A caulk gun needs a one-way brake on its push rod, freed by the thumb. Datum: the point where this part crosses the rod's axis.

- Rod: 6 mm steel at 35 HRC, oiled. It must pass forward, hold 380 N against going back, and lock at a friction of 0.1.
- Anchor: a slot 15.6 mm wide and 4 mm long in a 1.5 mm ledge above the rod. Its rear end holds this part 24.2 mm above the rod and 5.2 mm ahead of the datum, so it leans 15°.
- Release: swinging it 10° toward upright must free the rod.
- Spring: it pushes the thumb cap back with about 8 N, 25 mm below the rod, and so keeps this part leaning.
- Thumb cap: a moulded piece pushed on from below. Its pocket is 13.1 × 2.6 mm, begins 10.5 mm below the rod and is 20.3 mm deep, with its two bottom corners rounded to 5 mm. A 4.5 mm round window in its front face, 15.5 mm below the rod, is there to snap onto.
- Life: 16,000 squeezes, in damp.
- Quantity: 500,000 a year.

A flat plate with a hole can be the whole brake: leaning, it bites; nearly square, it slides.

**Hole.** With 2.5 mm of thickness, a 6.9 mm hole closes to 6.9 cos 15° - 2.5 sin 15° = 6.0 mm, so it just bites at the given lean. At 5° it opens to 6.66 mm and the rod is free. The biting edges are 4.2 mm apart along the rod, so it locks from a friction of 4.2 / (2 × 24.2) = 0.09.

**Material.** Put the whole moment on the section through the hole and the stress is at most 380 × 24.2 / 10.5 = 875 MPa. Mild steel is out. I blank it from C45 and harden it, which also keeps the hole's edges sharp, then zinc plate it. Plating leaves hydrogen in hard steel, which can crack it under load, so it is baked at about 200 °C straight afterwards.

**Outline.** A 15 mm neck enters the slot, and the 17 mm body below cannot follow it. The 13 mm tongue fills the cap's pocket, and a pressed nub 0.7 mm high snaps into the window.

CAD program (CadQuery, mm):

```python
"""Release lever, drawn upright, without its lean: the rod runs along x, y is up, -x is forward and the origin is the datum."""

import cadquery as cq

LEVER_T, LEVER_W, LEVER_HOLE = 2.5, 17, 6.9
NECK_W, NECK_FROM, LEVER_TOP = 15, 22, 30.5
NUB_Y = -15.5
NUB_D = 3
NUB_H = 0.7
THUMB_TOP = -10.5
TONGUE_W = 13
TONGUE_R = 5
LEVER_END = -30.5


def mirrored(half):
    return half + [(x, -y, *radius) for x, y, *radius in reversed(half)]


LEVER_HALF = [
    (LEVER_TOP, NECK_W / 2, 1.5), (NECK_FROM, NECK_W / 2, 0.4), (NECK_FROM, LEVER_W / 2, 0.5),
    (THUMB_TOP, LEVER_W / 2, 0.5), (THUMB_TOP, TONGUE_W / 2), (LEVER_END, TONGUE_W / 2, TONGUE_R),
]

corners = mirrored(LEVER_HALF)
lever = (
    cq.Workplane("YZ")
    .workplane(offset=-LEVER_T / 2)
    .polyline([c[:2] for c in corners])
    .close()
    .moveTo(0, 0)
    .circle(LEVER_HOLE / 2)
    .extrude(LEVER_T)
)
for y, z, radius in (c for c in corners if len(c) == 3):
    lever = lever.edges(cq.selectors.NearestToPointSelector((0, y, z))).fillet(radius)

# the nub that the cap snaps over
nub = cq.Workplane(
    obj=cq.Solid.makeCone(
        NUB_D / 2 + NUB_H,
        NUB_D / 2,
        NUB_H,
        pnt=cq.Vector(-LEVER_T / 2, NUB_Y, 0),
        dir=cq.Vector(-1, 0, 0),
    )
)
lever = lever.union(nub).cut(nub.translate((LEVER_T, 0, 0)))

result = lever
```
